Core housing of a robot joint: reducer in front, motor inside, brake carrier behind. z in mm, rearward from the face that meets the reducer; angles from one M3 screw.

- Reducer brim: Ø70, bore Ø48, 2.1 deep, ahead of z 0. Eight M3 screws, every 45° on Ø64, enter here, two of them to z 5.5. O-ring 56 × 1 seals this joint. The reducer's cup, Ø34.5 inside, surrounds the front. Peak 34 N m.
- Shaft seal 24 × 30 × 4, z −7 to −3.
- Shaft bearing 25 × 32 × 4, z −0.2 to 3.8, on the reducer's axis; 50 N thrust both ways.
- Stator Ø49.95, z 6.2 to 14.8; coils Ø48.8, z 2.5 to 18.5.
- Carrier Ø57.985, front at z 15: M2 screws on Ø54 at 30, 60, 120, 150, 210, 240, 300, 330°, reaching z 10.3 at the deepest; 2 mm dowel at 180°, 4 deep.
- Sleeve Ø60/58 seats at z 16. An encoder gap depends on this face and the bearing's, ±0.02 each.
- 1,000 yearly.

Nearly everything here must share one axis, so the housing is turned from 6061-T6 bar and all its inner seats are bored in one chucking from the rear. Milling then clears the coil room, O-ring groove and holes.

In front, a Ø47.985 pilot held to js6 centres the reducer. A Ø33.6 nose reaches into the reducer's cup with 0.45 clearance and holds the seal in length that is otherwise empty. The bearing bore is Ø32.03, which leaves a film for retaining compound: 50 N over π × 32 × 4 mm is only 0.12 MPa. The same play would let the bearing sit 0.015 mm off, so at assembly a sleeve on the front pilot holds the shaft on the reducer's axis until the compound has set.

The stator bore is Ø50 with a 0.5 mm shoulder at its front. The 3 mm front wall stays 1 mm clear of the coils.

The flange is Ø70 and 8 mm thick, tapped M3 right through. Behind it the body drops to Ø60, so the threads' countersinks run out 0.25 mm clear of it. A Ø58 recess at the rear centres the carrier.

The model, in CadQuery:

```python
"""Motor housing. Carries the reducer on its flange, the stator in its bore, and the shaft's seal and front bearing in its wall.

z runs rearward from the joint's output face; the brief's z 0 is FLANGE_Z, 27 here.
"""

import math
import cadquery as cq

FLANGE_D = 70
BODY_D = 60
EDGE, SMALL_EDGE, LEAD_IN = 0.3, 0.2, 0.5
RETAINER_PLAY = 0.03
SLIDE_PLAY = 0.015
PITCH = {1.6: 0.35, 2: 0.4, 2.5: 0.45, 3: 0.5}
FLANGE_Z = 27
FLANGE_PCD = 64                         # 8 x M3 at 45 degrees: the size 14 unit's fixed pattern
FLANGE_ANGLES, FLANGE_SINK_D = range(0, 360, 45), 3.5
BRIM_BORE = 48                          # the reducer's brim, which the housing's pilot centres
BRIM_ORING = (56, 1)
GROOVE_WIDTH, GROOVE_DEPTH = 1.4, 0.75  # an O-ring's groove, in cords
FLANGE_END_Z, HOUSING_END_Z = 35, 43
STATOR_D = 50
STACK_Z = 33.2
STACK_L = 8.6
COIL_L = 16
COIL_Z = STACK_Z - (COIL_L - STACK_L) / 2
WALL_FRONT_Z, WALL_REAR_Z = 25.5, COIL_Z - 1                               # the housing's front wall
NOSE_D, NOSE_Z, BOSS_D = 33.6, 19.2, 35                                    # seal and bearing bosses
SHAFT_SEAL, SHAFT_SEAL_Z = (24, 30, 4), 20                                 # bore, outside, width; its front end
SHAFT_BEARING = (25, 32, 4)
FRONT_BEARING_Z = 26.8
FRONT_SHOULDER_Z = FRONT_BEARING_Z + SHAFT_BEARING[2]
SHAFT_SHOULDER_D = 27
SHELL_BORE = 58
CARRIER_Z = 42
TIE_PCD, TIE_THREAD, TIE_DRILL = 54, 5.6, 7
CARRIER_SCREW_ANGLES = [60 + 90 * k for k in range(4)]
HOUSING_SCREW_ANGLES = [30 + 90 * k for k in range(4)]
DOWEL_D = 2
DOWEL_ANGLE = 180
DOWEL_DEPTH = 4
DOWEL_DRILL_D = 1.85


def circle_of(pcd, angles):
    """Points on a bolt circle."""
    return [(pcd / 2 * math.cos(math.radians(a)), pcd / 2 * math.sin(math.radians(a))) for a in angles]


def section(outside, inside):
    """A turned piece's outside and inside, each from front to rear, as (diameter, z); a third number chamfers that corner.

    Returns the half section's outline as (radius, z).
    """
    corners, outline = outside + inside[::-1], []
    for k, (d, z, *chamfer) in enumerate(corners):
        points = [(d, z)]
        if chamfer:
            points = []
            for d1, z1, *_ in (corners[k - 1], corners[(k + 1) % len(corners)]):
                share = chamfer[0] / math.hypot((d1 - d) / 2, z1 - z)
                points.append((d + (d1 - d) * share, z + (z1 - z) * share))
        outline.extend((d / 2, z) for d, z in points)
    return outline


def turned(outline):
    """An outline of (radius, z), revolved about z."""
    return cq.Workplane("XZ").polyline(outline).close().revolve(360, (0, 0), (0, 1))


def band(bore, d, z, length):
    """A plain ring."""
    return cq.Workplane("XY", origin=(0, 0, z)).circle(d / 2).circle(bore / 2).extrude(length)


def groove(oring):
    """Inner and outer diameter and depth of an O-ring's face groove."""
    bore, cord = oring
    return bore + cord - GROOVE_WIDTH * cord, bore + cord + GROOVE_WIDTH * cord, GROOVE_DEPTH * cord


def drilled(steps):
    """A stepped hole that runs from z = 0 toward -z: (diameter, depth) along its wall, and the drill's point."""
    d, depth = steps[-1]
    tip = depth + d / 2 / math.tan(math.radians(59))
    return turned([(0, 0), (0, -tip)] + [(d / 2, -depth) for d, depth in steps[::-1]])


def tapped(size, thread, depth):
    core = size - PITCH[size]
    return drilled([(size, 0), (size, thread), (core, thread), (core, depth)])


def reamed(d, depth):
    return drilled([(d, 0), (d, depth), (DOWEL_DRILL_D, depth), (DOWEL_DRILL_D, depth + 1)])


def placed(tool, points, z):
    """Copies of a tool at the points, at height z."""
    return (
        cq.Workplane("XY", origin=(0, 0, z))
        .pushPoints(points)
        .eachpoint(lambda loc: tool.val().moved(loc), True)
    )


HOUSING = ([(NOSE_D, NOSE_Z, LEAD_IN), (NOSE_D, WALL_FRONT_Z), (BRIM_BORE - SLIDE_PLAY, WALL_FRONT_Z, EDGE),
            (BRIM_BORE - SLIDE_PLAY, FLANGE_Z), (FLANGE_D, FLANGE_Z, EDGE), (FLANGE_D, FLANGE_END_Z, LEAD_IN),
            (BODY_D, FLANGE_END_Z), (BODY_D, HOUSING_END_Z, SMALL_EDGE)],
           [(SHAFT_SHOULDER_D, NOSE_Z), (SHAFT_SHOULDER_D, SHAFT_SEAL_Z), (SHAFT_SEAL[1], SHAFT_SEAL_Z),
            (SHAFT_SEAL[1], FRONT_BEARING_Z, EDGE), (SHAFT_BEARING[1] + RETAINER_PLAY, FRONT_BEARING_Z),
            (SHAFT_BEARING[1] + RETAINER_PLAY, FRONT_SHOULDER_Z, EDGE), (STATOR_D - 1, FRONT_SHOULDER_Z),
            (STATOR_D - 1, STACK_Z), (STATOR_D, STACK_Z), (STATOR_D, CARRIER_Z, EDGE),
            (SHELL_BORE, CARRIER_Z), (SHELL_BORE, HOUSING_END_Z, SMALL_EDGE)])

inner, outer, depth = groove(BRIM_ORING)
flange_points = circle_of(FLANGE_PCD, FLANGE_ANGLES)
tie_points = circle_of(TIE_PCD, CARRIER_SCREW_ANGLES + HOUSING_SCREW_ANGLES)

result = (
    turned(section(*HOUSING))
    .cut(band(BOSS_D, STATOR_D - 1, WALL_REAR_Z, FRONT_SHOULDER_Z - WALL_REAR_Z))
    .cut(band(inner, outer, FLANGE_Z, depth))
    .cut(cq.Workplane("XY").pushPoints(flange_points).circle(3 / 2).extrude(HOUSING_END_Z))
    .cut(placed(drilled([(FLANGE_SINK_D, 0)]), flange_points, FLANGE_END_Z))
    .cut(placed(tapped(2, TIE_THREAD, TIE_DRILL), tie_points, CARRIER_Z))
    .cut(placed(reamed(DOWEL_D, DOWEL_DEPTH), circle_of(TIE_PCD, [DOWEL_ANGLE]), CARRIER_Z))
)
```
